Please design the longer of the two plates that make up one side wall of an 8,500 mm box beam. A welding robot's saddle runs along the beam. We can't cut plate over 5 m, so a second plate completes the wall.

Datum: the beam's middle, and the underside on which the walls stand.

- Horizontal chords meet the wall at heights of 5 to 15 and 485 to 495 mm. Their own butt weld is at the middle.
- Diaphragms, 6 mm thick, stand at ±180 mm and every 480 mm outward, the last at ±3,540 mm.
- Rail seats, 60 mm wide, are welded on at heights of 60 and 390 mm.
- The worst shear in the wall is 19 kN.

Keep it light. 80 a year.

Laser-cut S355, 10 mm thick, 500 mm high and 4,490 mm long. The height leaves a 5 mm lip beyond each chord for a fillet weld.

The plate runs from the beam's end to 240 mm past the middle. This keeps its butt weld away from the chords' butt, and between the diaphragms at 180 and 660 mm.

Nine triangular openings, 290 × 190 mm before their corners are rounded to 10 mm, take out about 19 kg. They point up and down in turn at a 480 mm pitch, so each diaphragm meets solid plate about 42 mm from the nearest opening. Their middle is at 225 mm, half-way between the rails, which leaves at least 40 mm of uncut plate between opening and seat.

At an opening about 316 mm of height remains: 19,000 / (316 × 10) = 6 N/mm² in shear.

The part in CadQuery (millimetres):

```python
"""Beam long web."""

import cadquery as cq

BEAM = dict(length=8500, high=500, thick=10, triangle=(290, 190), triangle_z=225, pitch=480, triangles=17, butt=240)


def row_of(length, pitch):
    n = round(length / pitch)
    return [(k - (n - 1) / 2) * pitch for k in range(n)]


start = -BEAM["length"] / 2
end = BEAM["butt"]

b, (wide, high) = BEAM, BEAM["triangle"]
opening = (
    cq.Sketch()
    .polygon([(-wide / 2, -high / 2), (wide / 2, -high / 2), (0, high / 2), (-wide / 2, -high / 2)])
    .vertices()
    .fillet(10)
)
openings = cq.Workplane("XY").placeSketch(
    *(
        opening.moved(cq.Location((x, b["triangle_z"], 0), (0, 0, 1), 180 * (k % 2 == 0)))
        for k, x in enumerate(row_of(b["triangles"] * b["pitch"], b["pitch"]))
        if x < end
    )
).extrude(b["thick"])

web = (
    cq.Workplane("XY", origin=(start, 0, 0))
    .box(end - start, b["high"], b["thick"], centered=False)
    .cut(openings)
)

result = web
```
